A sheet-steel junction box, 254 mm wide with a 1.5 mm floor, is held on the side wall of a rotary table by two of these parts, one at its upper edge and one at its lower, so 24 are needed a year. Measured from the middle of the box's edge, the wall has M6 threads 100 mm either side and 13 mm outside the box, for button-head screws 10.5 mm across; a data plate begins 29 mm above the upper edge, and the wall's flat ends 35 mm below the lower one. The box weighs about 7 kg with its contents and may carry a 6.5 kg conduit as well, 130 N in all, and coolant runs down the wall.

The screws have to be reached from outside with the box shut, so each foot is a flat strip, half under the box and half beyond its edge. At 45 mm wide it has 22.5 mm under the floor for spot welds. It ends 22.5 mm outside, short of the data plate and of the wall's bend. A screw head 13 mm out keeps nearly 8 mm from the box's side, which leaves room for the key.

The strip is 220 mm long, enough for holes 200 mm apart and still narrower than the box. The holes are 7.5 mm for M6, which takes up small errors between a welded box and threads in a large wall.

It is 3 mm thick. Even if one foot carried the whole 130 N at the screws, the bending at the box's edge would be 130 × 13 / 330 = 5 MPa.

DC01 spot-welds well to the box. The foot is laser-cut complete with its holes, tumbled, and painted together with the box.

CAD program (FreeCAD, mm):

```python
"""Box foot."""

import FreeCAD as App
import Part
from FreeCAD import Vector

BOX_H = 305
FOOT_T = 3
BOX_FOOT = (220, 45)
BOX_BOLTS = [(a * 100, b * (BOX_H / 2 + 13)) for a in (-1, 1) for b in (-1, 1)]

width, height = BOX_FOOT
piece = Part.makeBox(width, height, FOOT_T, Vector(-width / 2, -height / 2, 0))
corners = [e for e in piece.Edges if abs(e.CenterOfMass.z - FOOT_T / 2) < 0.01]
piece = piece.makeFillet(5, corners)

holes = [
    Part.makeCylinder(7.5 / 2, FOOT_T, Vector(x, s - BOX_H / 2, 0))
    for x, s in BOX_BOLTS
    if s > 0
]
piece = piece.cut(holes)

result = piece
Part.show(result)
```
